Closing the back of a small air cylinder, this piece also lets the whole cylinder swing on a pin. Its outer shoulder is the datum.

- Pivot bracket: 20 mm fork and 12 mm pin, 15 mm behind the shoulder, with room to 30 mm. The pin takes 1,131 N.
- Other users clamp it in a plate instead, with an M30x2 nut against the shoulder.
- Inside the shoulder, at 8 mm: a port for an R1/8 taper fitting, 7.4 mm of thread, feeding the piston's full face.
- Push-in dust plug, which closes the port for shipping: its 10.4 mm collar, under an 11.5 mm flange, rests on a flat seat.
- Steel tube with 40 mm bore and 0.65 mm wall. Its end can be rolled inward at 30° between 20.6 and 18.5 mm inside the shoulder, and must hold 1.66 kN.
- O-ring 37 x 1.5 to seal the tube.
- Snap-in bumper, 5 mm high, 27.8 mm across with a 28.8 x 1.3 mm bead, its face 27 mm inside the shoulder.

Yearly need: 6,000.

One piece of 6061-T6 does both the closing and the pivoting. It is turned in two set-ups, then milled, reamed, tapped and anodised.

The tail is 27 mm long, threaded M30x2, with two flats milled 19.95 mm apart, so the same tail goes into the fork and the plate. The pin bears on it with 1,131 / (12 × 19.95) = 4.7 MPa, low enough to leave the hole without a bush. Constant swinging will wear it, which I accept for the price. Beyond the hole, 6 mm of metal remains.

With a square end, the tail can't swing far in that bracket. The corners lie 18 mm from the pin's axis where the bracket leaves 15, so one strikes after about 14° either way. The end is therefore rounded to a 14.5 mm radius about the pin, and passes with 0.5 mm to spare. At each side the round runs out straight, to spare the thread below it. Full thread ends 15 mm behind the shoulder, which leaves an 8.5 mm nut room for a plate of up to 6.5 mm.

Air enters a blind 14 mm pocket. Its drill point stops about 0.5 mm inside the shoulder, well clear of the pin hole, and the port keeps 12.8 mm of thread.

A 0.5 mm lip beside the head is folded over the rolled end of the tube and holds it on the 30° slope of the spigot. The many clampings make this a costly piece.

CAD program (CadQuery, mm):

```python
"""Rear cap."""

from math import copysign, cos, radians, sin, tan
import cadquery as cq

BORE = 40
EDGE = 0.3  # broken edges
LEAD = 0.5  # lead-in of seats and spigots
BARREL_D = 41.3
NECK_START = 20.6  # from the shoulder, as are all places on a cap: here the tube bends down into its groove
NECK_ANGLE = 30
CAP_D = 41.6
CAP_L = 17  # at full diameter
CAP_EDGE = 0.8
VEE_W, VEE_D = 0.6, 37.3  # the root of the groove behind the lip is turned deep enough to free most of the lip's bend
LIP_END = 19.9  # the lip is turned as an upright fin, which stops the tube, and is then folded onto the tube's neck
LIP_T, LIP_BEND_R = 0.5, 1.25  # 6061-T6 bends on 2.5 x its thickness
SPIGOT_D, SPIGOT_END = BORE - 0.05, 25
CORD_GROOVE_W, CORD_GROOVE_DEPTH = 2, 1.2  # squeezes the cord by 20%
CAP_RING_AT = 21.7
RECESS_D, RECESS_DEPTH = 28, 3  # takes the bumper
UNDERCUT_D, UNDERCUT_W = 29, 1.5
MOUNT_D = 30
MOUNT_CHAMFER = 1.5
RELIEF_D = 27
PORT_AT = 8
PORT_SEAT_D, PORT_SEAT_DEPTH = 12, 1
PORT_D = 9.73
PORT_SINK_D = 10
PORT_L = 16.5  # from the seat: drilled and tapped right through into the central bore; a fitting goes in 7.4 at most
TAIL_L, TAIL_RELIEF_W = 27, 3
TAIL_FLATS = 20 - 0.05  # for the 20 mm fork of a pivot bracket
PIVOT_AT, PIVOT_D = 15, 12  # a bare eye, H8 for the bracket's 12 mm pin
TAIL_END_R, TAIL_END_RUN_OUT = 14.5, 15  # rounded about the pin, to swing clear of the bracket; the last 15 degrees run out straight, to spare the thread
POCKET_D, POCKET_END, DRILL_POINT = 14, 3, 140  # blind air pocket
NECK_SLOPE = tan(radians(NECK_ANGLE))
NECK_WALL = (BARREL_D - BORE) / 2 / cos(radians(NECK_ANGLE))  # measured along the radius
LIP_BACK = CAP_L + VEE_W
LIP_FACE = LIP_BACK + LIP_T
LIP_FOLD = 90 - NECK_ANGLE
LIP_BEND_END = LIP_FACE + LIP_BEND_R * (1 - cos(radians(LIP_FOLD)))  # from here on the lip lies on the neck
LIP_FLANK_L = (LIP_END - LIP_BEND_END) / cos(radians(NECK_ANGLE))
LIP_ROOT_R = BARREL_D / 2 - (NECK_START - LIP_BEND_END) * NECK_SLOPE - LIP_BEND_R * sin(radians(LIP_FOLD))
FIN_D = round(2 * (LIP_ROOT_R + (LIP_BEND_R + LIP_T / 2) * radians(LIP_FOLD) + LIP_FLANK_L), 1)  # the lip before it is folded
CAP_GROOVE_D = BORE - 2 * CORD_GROOVE_DEPTH
PORT_SEAT_R = CAP_D / 2 - PORT_SEAT_DEPTH
RECESS_FLOOR = SPIGOT_END - RECESS_DEPTH
POCKET_TIP = POCKET_END - POCKET_D / 2 / tan(radians(DRILL_POINT / 2))


def half_section(*corners):
    """A sketch through (radius, z) corners, to be revolved about Z."""
    return cq.Workplane("XZ").polyline(corners).close()


def band(inner_d, outer_d, low, high):
    """The half section of a plain ring: a groove, a bore or a collar."""
    return half_section((inner_d / 2, low), (outer_d / 2, low), (outer_d / 2, high), (inner_d / 2, high))


def seat(diameter, mouth, floor, lead):
    """The half section of a round seat from z = mouth to z = floor, with a lead-in chamfer."""
    radius, inward = diameter / 2, copysign(lead, floor - mouth)
    return half_section((0, mouth), (radius + lead, mouth), (radius, mouth + inward), (radius, floor), (0, floor))


def neck_bend(diameter):
    """How far from the cap's shoulder the inside of the neck reaches this diameter."""
    return NECK_START + (diameter / 2 + NECK_WALL - BARREL_D / 2) / NECK_SLOPE


def cap_outline(thread_l):
    """The outside of a cap without its lip, from the end of its thread to the end of its spigot."""
    thread = [(MOUNT_D / 2 - MOUNT_CHAMFER, thread_l), (MOUNT_D / 2, thread_l - MOUNT_CHAMFER), (MOUNT_D / 2, 0)]
    head = [(CAP_D / 2 - CAP_EDGE, 0), (CAP_D / 2, -CAP_EDGE), (CAP_D / 2, -CAP_L), (VEE_D / 2, -CAP_L)]
    spigot = [(VEE_D / 2, -neck_bend(VEE_D)), (SPIGOT_D / 2, -neck_bend(SPIGOT_D)), (SPIGOT_D / 2, LEAD - SPIGOT_END), (SPIGOT_D / 2 - LEAD, -SPIGOT_END)]
    return thread + head + spigot


def folded_lip():
    """The half section of the lip as it lies on the barrel's neck."""

    def place(radius, angle, along=0):
        """A point on the bend, or further along the flank that leaves it there."""
        a = radians(angle)
        return (
            LIP_ROOT_R + radius * sin(a) + along * cos(a),
            -LIP_FACE - LIP_BEND_R + radius * cos(a) - along * sin(a),
        )

    inner, outer = LIP_BEND_R, LIP_BEND_R + LIP_T
    return (
        cq.Workplane("XZ")
        .moveTo(*place(outer, 0))
        .threePointArc(place(outer, LIP_FOLD / 2), place(outer, LIP_FOLD))
        .lineTo(*place(outer, LIP_FOLD, LIP_FLANK_L))
        .lineTo(*place(inner, LIP_FOLD, LIP_FLANK_L))
        .lineTo(*place(inner, LIP_FOLD))
        .threePointArc(place(inner, LIP_FOLD / 2), place(inner, 0))
        .close()
    )


def cap_body(thread_l, relief_w, rolled):
    """The cap before its air pocket, flats, rounded end and pin hole are cut: mounting thread, rolled joint, O-ring groove, bumper recess and port."""
    lip = folded_lip() if rolled else band(2 * LIP_ROOT_R, FIN_D, -LIP_FACE, -LIP_BACK)
    port = cq.Workplane("XZ", origin=(0, -PORT_SEAT_R, -PORT_AT))
    return (
        half_section((0, thread_l), *cap_outline(thread_l), (0, -SPIGOT_END))
        .revolve()
        .union(lip.revolve())
        .cut(band(RELIEF_D, MOUNT_D, 0, relief_w).revolve())
        .cut(band(CAP_GROOVE_D, BORE, -CAP_RING_AT - CORD_GROOVE_W, -CAP_RING_AT).revolve())
        .cut(seat(RECESS_D, -SPIGOT_END, -RECESS_FLOOR, LEAD).revolve())
        .cut(band(0, UNDERCUT_D, -RECESS_FLOOR - UNDERCUT_W, -RECESS_FLOOR).revolve())
        .cut(port.circle(PORT_SEAT_D / 2).extrude(2 * PORT_SEAT_DEPTH))
        .copyWorkplane(port)
        .cskHole(PORT_D, PORT_SINK_D, 90, depth=PORT_L)
    )


rolled = True

cap = cap_body(TAIL_L, TAIL_RELIEF_W, rolled)
cap = cap.cut(half_section((0, -POCKET_TIP), (POCKET_D / 2, -POCKET_END), (POCKET_D / 2, -RECESS_FLOOR), (0, -RECESS_FLOOR)).revolve())

flats = (
    cq.Workplane("XY")
    .box(CAP_D, CAP_D, TAIL_L, centered=(True, True, False))
    .cut(cq.Workplane("XY").box(TAIL_FLATS, CAP_D, TAIL_L, centered=(True, True, False)))
)
cap = cap.cut(flats)

side = TAIL_END_R / cos(radians(TAIL_END_RUN_OUT))  # the run-out leaves the thread level with the pin's axis
end_y = TAIL_END_R * cos(radians(TAIL_END_RUN_OUT))
end_z = PIVOT_AT + TAIL_END_R * sin(radians(TAIL_END_RUN_OUT))
tail_end = (
    cq.Workplane("YZ")
    .moveTo(-side, PIVOT_AT)
    .lineTo(-end_y, end_z)
    .threePointArc((0, PIVOT_AT + TAIL_END_R), (end_y, end_z))
    .lineTo(side, PIVOT_AT)
    .lineTo(side, CAP_D)
    .lineTo(-side, CAP_D)
    .close()
    .extrude(TAIL_FLATS, both=True)
)
cap = cap.cut(tail_end)

for direction in (1, -1):
    flat = cq.Workplane(cq.Plane(origin=(direction * TAIL_FLATS / 2, 0, PIVOT_AT), xDir=(0, 1, 0), normal=(direction, 0, 0)))
    cap = cap.copyWorkplane(flat).cskHole(PIVOT_D, PIVOT_D + 2 * EDGE, 90, depth=TAIL_FLATS)

result = cap
```
